- Closes three edges of a gate valve's flat vacuum case, between two parallel side plates 20 mm apart.
- Datum: the port axis, on the case's centreline. The case stays open at its top end, 118 mm above the axis.
- The plates are trimmed to this part's outline and joined to it permanently, vacuum-tight.
- A carriage is guided between the side walls: 84 mm clear.
- The inner end face lies 40 mm below the axis. An 8 mm bar strikes it at mid-width with up to 470 N.
- Carriage wheels reach 37.2 mm below the axis and 41.4 mm off the centreline.
- The top end enters a flange socket cut to suit; screw holes beside it begin 48.2 mm off the centreline.
- Vacuum inside, 1 bar outside, bake-out at 150 °C.
- 300 a year.

One flat bar of 304, bent twice into a U, leaves no joints at the corners to leak. Its edges are then ground to 20 mm, so that the plates seat with a gap fit for brazing.

The wall is 3 mm, which makes the case 90 mm wide outside and keeps it clear of the flange's screw holes. At the end wall the bar's 470 N acts on a 20 mm span fixed at both plates. Spread over about 28 mm of length, that is 470 × 20/8 = 1,175 N mm, or 28 MPa.

The inside corner radius is squeezed from two sides. Bending wants more than the 3 mm thickness. The wheels want a tight corner: at 6 mm radius they would touch it. I take 4 mm inside and 7 mm outside.

CAD program (OpenSCAD, mm):

```openscad
// Rim. It lies flat: z runs along the port axis from one plate's face, and the case's open top end points along +x.

$fn = 96;

WALL = 3;
GAP = 20;
CASE_W = 90;
CASE_END = -43;
CASE_R = 7;
FLANGE_X = 114;
SOCKET_DEPTH = 4;
CASE_MOUTH = FLANGE_X + SOCKET_DEPTH;

eps = 0.01;

module case_outline(inset = 0, mouth = CASE_MOUTH) {
    hull() {
        for (side = [-1, 1])
            translate([CASE_END + CASE_R, side * (CASE_W / 2 - CASE_R)])
                circle(r = CASE_R - inset);
        translate([CASE_END + CASE_R, inset - CASE_W / 2])
            square([mouth - CASE_END - CASE_R, CASE_W - 2 * inset]);
    }
}

linear_extrude(height = GAP)
    difference() {
        case_outline();
        case_outline(WALL, CASE_MOUTH + eps);
    }
```
